A robotic mower's battery goes into its housing from below, and this part closes the bay against hose water and bears the machine's 80 N if it grounds on a hump. With the centre of the bay's mouth as datum (y back, z up), the mouth measures 97.4 × 71.4 mm, and screw bosses for 3.5 mm screws end level with it at x ±57, y ±29. A foam gasket 3 mm thick, 105.6 × 79.6 mm outside and 96.6 × 70.6 mm inside, seals round the mouth; a 12 mm foam pad must be pressed to 8 mm against the pack, whose underside is at z 6. Two bracket arms, 32 mm wide and centred at y 13, pass outward from x ±64.5 at z 3. The housing's rear wall ends at z 5.5. We build 30,000 mowers a year.

It is a shallow pan in PP-GF30, stiff enough to press evenly on foam between four screws. The seating face lies 2 mm below the bay's mouth. Bosses 2 mm high round the screws meet the housing, so the 3 mm gasket is always squeezed by a third, however hard the screws are driven. The same face puts the pad at 8 mm.

The screws stand outside the gasket, so their holes need no seal. A low rib, 96.4 × 70.4 mm, holds the gasket in place and enters the mouth by 2.5 mm to centre the cover.

The floor is 2.6 mm thick. The pan's sloping sides rise to 0.5 mm below the housing's rear wall and spread the load if the mower grounds. Two notches, 34 mm wide at the rim, clear the bracket arms by 1 mm a side; the cavity half of the mould forms them, so no slide is needed.

CAD program (CadQuery, mm):

```python
"""Battery cover. A shallow pan, notched for the arms of the rear mounts; z = 0 is the face that seats on the gasket."""

import math
import cadquery as cq

CLEAR = 4
BOSS = 7.6
TUB_CORNER = 14
INSIDE_R = 1.5
BATTERY_Y = 79
BAY = (97, 71)
BAY_Z = 74
BAY_SCREWS = [(57, 50), (57, 108)]
GASKET_ROOM = 2
COVER_WALL = 2.6
COVER = (157, 36, 128.5)
COVER_FOOT = (150, 36.3, 125)
COVER_RIM_Z = 79
MOUNTS = [(108, 92), (108, -277)]
FOOT_REACH = 38


def lean(height, angle):
    return abs(height) * math.tan(math.radians(angle))


def contour(width, length, radius, y=0.0, z=0.0):
    """The rectangle at height z with round corners."""
    return cq.Sketch().rect(width, length).vertices().fillet(radius).moved(cq.Location((0, y, z)))


def block(width, length, radius, z0, z1, grow, draft):
    """A drafted extrusion that has the grown outline at z0 and narrows toward z1."""
    outlines = [
        contour(width + 2 * g, length + 2 * g, radius + g, z=z)
        for z, g in ((z0, grow), (z1, grow - lean(z1 - z0, draft)))
    ]
    return cq.Workplane("XY").placeSketch(*outlines).loft(ruled=True)


def cover_pan(inset, z0, z1):
    """The pan's sloping body between two heights, from the face that seats on the gasket."""
    low, high = -COVER_WALL, COVER_RIM_Z - COVER_Z
    outlines = []
    for z in (z0, z1):
        width, front, back = [
            foot + (rim - foot) * (z - low) / (high - low) for foot, rim in zip(COVER_FOOT, COVER)
        ]
        outlines.append(
            contour(
                width - 2.4 * inset,
                back - front - 2.1 * inset,
                TUB_CORNER - inset,
                (front + back) / 2 - BATTERY_Y,
                z,
            )
        )
    return (
        cq.Workplane("XY")
        .placeSketch(*outlines)
        .loft(ruled=True)
        .faces("<Z")
        .edges()
        .fillet(INSIDE_R + COVER_WALL - inset)
    )


def cover_notch():
    x, y = MOUNTS[0]
    notch = block(2 * FOOT_REACH + 12, 34, 3, COVER_RIM_Z - COVER_Z + 1, -COVER_WALL - 1, 0, -4)
    return notch.translate((x, y - BATTERY_Y, 0))


COVER_Z = BAY_Z - GASKET_ROOM

points = [(side * x, y - BATTERY_Y) for x, y in BAY_SCREWS for side in (1, -1)]
rim = COVER_RIM_Z - COVER_Z

notch = cover_notch()
bosses = cq.Workplane("XY").pushPoints(points).circle(BOSS / 2).extrude(GASKET_ROOM, taper=0.5)
rib = block(*BAY, 2.5, 0, GASKET_ROOM + 2.5, -0.3, 2).cut(
    block(*BAY, 2.5, 0, GASKET_ROOM + 2.5, -2, -2)
)
holes = (
    cq.Workplane("XY", origin=(0, 0, -COVER_WALL))
    .pushPoints(points)
    .circle(CLEAR / 2)
    .extrude(COVER_WALL + GASKET_ROOM)
)

cover = (
    cover_pan(0, -COVER_WALL, rim)
    .cut(cover_pan(COVER_WALL, 0, rim + 1))
    .cut(notch)
    .cut(notch.mirror("YZ"))
    .union(bosses)
    .union(rib)
    .cut(holes)
)

result = cover
```
